We need the lower half of a drone's hollow front arm, together with the leg it lands on; 100,000 a year, one shape for both sides. Datum: centre of the motor seat on the arm, x outboard, z up along the motor's axis.

The arm's upper half ends on a seam. Round the motor this is a 25.8 mm circle at z = −6. Inboard it is about 11 mm wide and rises through z = −2 at x = −40 and 10.8 at x = −105 to 15.5 at x = −126.6. The lowest 1.4 mm of its skin is 0.85 mm thick once welded, and is moulded 0.1 mm thicker.

The ground is about 45 mm below the seat. One leg may take the whole 10.3 N weight. Inside go three 1.2 mm wires, an upright antenna of 22 × 2.6 × 0.6 mm in the leg, and a light that shines outboard at z = −18.5 through 8.4 × 3.6 mm.

Below z = −13 the leg must pass through a guard's opening: 10 mm in radius about the motor's axis, with an 11 mm slot inboard to x = −21.

Shell and leg are one PA6-GF30 moulding with 1.2 mm walls. The leg is hollow for the antenna and light. It tapers from 14.6 × 9.6 mm under the tip to 8.3 × 6.2 mm at the ground, 45.4 mm below the seat, and leans inboard.

The foot stands about 13 mm inboard of the leg's root. The full 10.3 N bends the root by some 135 N mm, about 1 MPa, so moulding sets the wall and not the load.

The shell is welded to the upper half on a shear joint. A lip 1.1 mm high stands inside the upper skin, along the flanks and round the tip, with a 0.3 mm trap above it for flash. The program draws the joint as welded, without the plastic that melts. The mould must be cut with stock = 0.1, which makes the lip 0.1 mm fuller; lip and upper skin then overlap by 0.2 mm, and melt into each other. The lip's back leans 20° with the leg, so that the core can pull out along it. The light has a round-ended window in the leg's outboard face. A 2.6 mm hole on each side stands above the leg. These holes drain only what is above z = −10.1, and alone would leave water 34 mm deep in the leg's hollow, round the antenna and the light. So a third 2.6 mm hole runs through the middle of the foot's floor. It too leans 20° with the leg, so that a pin on the core can form it. The motor's axis is canted, which tilts the sole, so level ground doesn't shut the hole.

CAD program (FreeCAD, mm):

```python
"""Front leg."""

import math

import FreeCAD as App
import Part
from FreeCAD import Vector

FRONT_SEAT, FRONT_CANT = Vector(158, -124.5, 45), Vector(0.06, 0.02, 1)
FRONT_ROOT = Vector(33.5, -72.5, 67.5)
ARM_WALL = 1.2
ARM_TAPER = 9
TIP_R = 12.9
TIP_SEAM = -6
WRIST = [(-40, 5.5, 3.8, -2, -7.8), (-21, 5.5, 0.7, -4.8, -10.8), (-13, 7, -0.3, TIP_SEAM, -12), (-6, 9, -0.5, TIP_SEAM, -12.4), (0, 8.2, -0.8, TIP_SEAM, -10.6)]
LEG_RAKE = 20
WELD_WALL = 0.85
WELD_LIP = 1.8
WELD_HIGH = 1.1
LEG = [(-10.5, -6, 9.8, 5.6), (-14.5, -6.8, 7.8, 4.8), (-45.4, -16.6, -8.3, 3.1)]  # z, inboard edge, outboard edge, half width
LEG_LAMP_Z, LENS = -18.5, (8.4, 3.6)
DRAIN, DRAIN_D = (3.5, -8.8), 2.6  # a hole on each side, over a front leg
SIDES = (1, -1)


def tan(degrees):
    return math.tan(math.radians(degrees))


def both(half):
    """A symmetric outline from the corners of its left half."""
    return [*half, *((-x, *rest) for x, *rest in reversed(half) if x)]


def box(x0, x1, y0, y1, r=0):
    return [(x0, y0, r), (x1, y0, r), (x1, y1, r), (x0, y1, r)]


def frame(origin, x_dir, z_dir):
    return App.Placement(origin, App.Rotation(x_dir, z_dir.cross(x_dir), z_dir, "ZXY"))


def offset(plane, distance):
    return plane * App.Placement(Vector(0, 0, distance), App.Rotation())


XZ = frame(Vector(), Vector(1, 0, 0), Vector(0, -1, 0))
YZ = frame(Vector(), Vector(0, 1, 0), Vector(1, 0, 0))


def outline(corners, plane, inset=0.0):
    """A closed line through corners (x, y, radius), set in by inset."""
    points = [Vector(c[0], c[1], 0) for c in corners]
    hand = math.copysign(1, sum(a.cross(b).z for a, b in zip(points, points[1:] + points[:1])))
    marks = []
    for k, (p, corner) in enumerate(zip(points, corners)):
        a, b = (p - points[k - 1]).normalize(), (points[(k + 1) % len(points)] - p).normalize()
        bend, left = math.atan2(a.cross(b).z, a.dot(b)), Vector(-a.y - b.y, a.x + b.x, 0).normalize()
        p, way = p + left * (hand * inset / math.cos(bend / 2)), math.copysign(1, bend)
        if len(corner) > 2 and corner[2]:
            r = max(corner[2] - inset * hand * way, 0.25)
            reach = r * math.tan(abs(bend) / 2)
            marks.append((p - a * reach, p + left * (way * r * (1 / math.cos(bend / 2) - 1)), p + b * reach))
        else:
            marks.append((p,))
    marks, edges = [[plane.multVec(p) for p in m] for m in marks], []
    for here, there in zip(marks, marks[1:] + marks[:1]):
        if len(here) > 1:
            edges.append(Part.Arc(*here).toShape())
        edges.append(Part.makeLine(here[-1], there[0]))
    return Part.Wire(edges)


def ring(d, x, z):
    centre = Vector(x, 0, z)
    circle = Part.makeCircle(d / 2, centre, Vector(0, 0, 1))
    return Part.Wire([circle.rotated(centre, Vector(0, 0, 1), 180)])


def level(z):
    return App.Placement(Vector(0, 0, z), App.Rotation())


def ruled(*sections):
    return Part.makeLoft(list(sections), True, True)


def prism(corners, z0, z1, plane):
    """An outline carried from z0 to z1 along the plane's normal."""
    face = Part.Face(outline(corners, offset(plane, z0)))
    return face.extrude(plane.Rotation.multVec(Vector(0, 0, z1 - z0)))


def aimed(origin, z_dir, toward):
    z = Vector(z_dir).normalize()
    return frame(origin, toward - z * toward.dot(z), z)


FRONT_ARM = aimed(FRONT_SEAT, FRONT_CANT, FRONT_SEAT - FRONT_ROOT)


def beam_rows():
    root = FRONT_ARM.inverse().multVec(FRONT_ROOT)
    x, z = root.x, root.z
    return [(x + 3, 5.5, z + 4.7, z, z - 4.7), (x + 9, 5.5, z + 4.5, z - 0.5, z - 5.2), (x + 17, 5.5, z + 3.2, z - 2.2, z - 7.4), (x + 31, 5.6, z + 0.4, z - 5.2, z - 13.2), *WRIST]


def beam(rows, inset=0.0):
    """The half of an arm below its seam; with an inset, the room in it."""
    def section(x, half, _, seam, under):
        return outline(both([(half + 2 * inset * tan(ARM_TAPER), seam + 2 * inset), (half - abs(under - seam) * tan(ARM_TAPER), under, 2.8)]), offset(YZ, x), inset)
    return ruled(*(section(*row) for row in rows))


def row_at(rows, x):
    a, b = next((a, b) for a, b in zip(rows, rows[1:]) if a[0] <= x <= b[0])
    return tuple(u + (v - u) * (x - a[0]) / (b[0] - a[0]) for u, v in zip(a, b))


def weld_band(inset, low, high, taper, lean=0.0):
    """All that lies further than inset inside an arm, from low to high over its seam."""
    def rise(z):
        return inset + z * tan(taper)
    flanks = ruled(*(outline(both([(half - rise(z), seam + z) for z in (low, high)]), offset(YZ, x)) for x, half, _, seam, _ in beam_rows()[1:]))
    tip = ruled(*(ring(2 * (TIP_R - rise(z) - lean * WELD_HIGH), lean * z, TIP_SEAM + z) for z in (low, high)))
    return flanks.fuse(tip)


def weld_runs():
    """The stretches of the seam that have a shear joint: the flanks and the tip. Their ends lean with the leg."""
    rows, lean = beam_rows(), tan(LEG_RAKE)
    start = row_at(rows, rows[1][0] + 3)

    def end(x, seam, way):
        return [(x + lean * z - way * z * tan(1), seam + z) for z in (-30, 30)[::way]]
    return [prism([*end(*a, -1), *end(*b, 1)], -20, 20, XZ) for a, b in (((start[0], start[3]), (-13.5, TIP_SEAM)), ((-4, TIP_SEAM), (20, TIP_SEAM)))]


def limb(rows, inset=0.0, top=None):
    """A leg through rows of z, inboard edge, outboard edge and half width; with an inset, the room in it."""
    if inset:
        a, b = rows[0], rows[1]
        lifted = tuple(u + (u - v) * (top - a[0]) / (a[0] - b[0]) for u, v in zip(a, b))
        rows = [lifted, *rows[1:-1], row_at(rows[::-1], rows[-1][0] + inset)]
    return ruled(*(outline(box(x0, x1, -half, half, min(half - 0.6, 3)), level(z), inset) for z, x0, x1, half in rows))


def lamp_plane():
    """The outer face of an arm light, looking outboard, with x up the leg."""
    rake = math.radians(LEG_RAKE)
    origin = Vector(row_at(LEG[::-1], LEG_LAMP_Z)[2], 0, LEG_LAMP_Z)
    return frame(origin, Vector(math.sin(rake), 0, math.cos(rake)), Vector(math.cos(rake), 0, -math.sin(rake)))


def lamp_window(reach):
    return prism(box(-LENS[0] / 2, LENS[0] / 2, -LENS[1] / 2, LENS[1] / 2, 1.7), -2.6, reach, lamp_plane())


def drains(reach=14):
    x, z = DRAIN
    return [Part.makeCylinder(DRAIN_D / 2, reach - 8, Vector(x, s * 8, z), Vector(0, s, 0)) for s in SIDES]


def leg_drain():
    """A hole through the middle of a front leg's floor; it leans with the leg, as the core pulls."""
    z, x0, x1, _ = LEG[-1]
    along = lamp_plane().Rotation.multVec(Vector(1, 0, 0))
    return Part.makeCylinder(DRAIN_D / 2, 5, Vector((x0 + x1) / 2, 0, z) - along * 2, along)


def bowl(inset=0.0):
    """The lower shell's tip, under the motor."""
    corners = [(0, TIP_SEAM + inset), (TIP_R - 0.62 * inset, TIP_SEAM + inset), (10.3 - 0.8 * inset, -11.2 + 0.65 * inset, 3), (1, -12.9 + inset), (0, -12.9 + inset)]
    section = Part.Face(outline(corners, frame(Vector(), Vector(-1, 0, 0), Vector(0, 1, 0))))
    return section.revolve(Vector(0, 0, 0), Vector(0, 0, 1), 360)


def lower_form(inset=0.0):
    """The lower shell's skin, or the room in it."""
    rows = beam_rows()
    start = rows[1][0] + 0.2
    channel = beam([row_at(rows, start - bool(inset) * 0.1), *rows[2:]], inset)
    return channel.multiFuse([bowl(inset), limb(LEG, inset, -9)])


def weld_lip(stock=0.0):
    """The lip of the shear joint, with the rib that carries it down into the wall."""
    lip = weld_band(WELD_WALL - stock, -0.2, WELD_HIGH, ARM_TAPER)
    rib = lower_form(ARM_WALL * 0.8).common(weld_band(0, -9, 0, 0))
    back = weld_band(WELD_LIP, -10, 3, -1, tan(LEG_RAKE))
    return [piece.cut(back).common(run) for piece in (lip, rib) for run in weld_runs()]


stock = 0.0  # the joint as welded; 0.1 for the mould

shell = lower_form().cut(lower_form(ARM_WALL))
shell = shell.multiFuse(weld_lip(stock))
shell = shell.cut([lamp_window(2), *drains(), leg_drain()])

result = shell.removeSplitter()
Part.show(result)
```
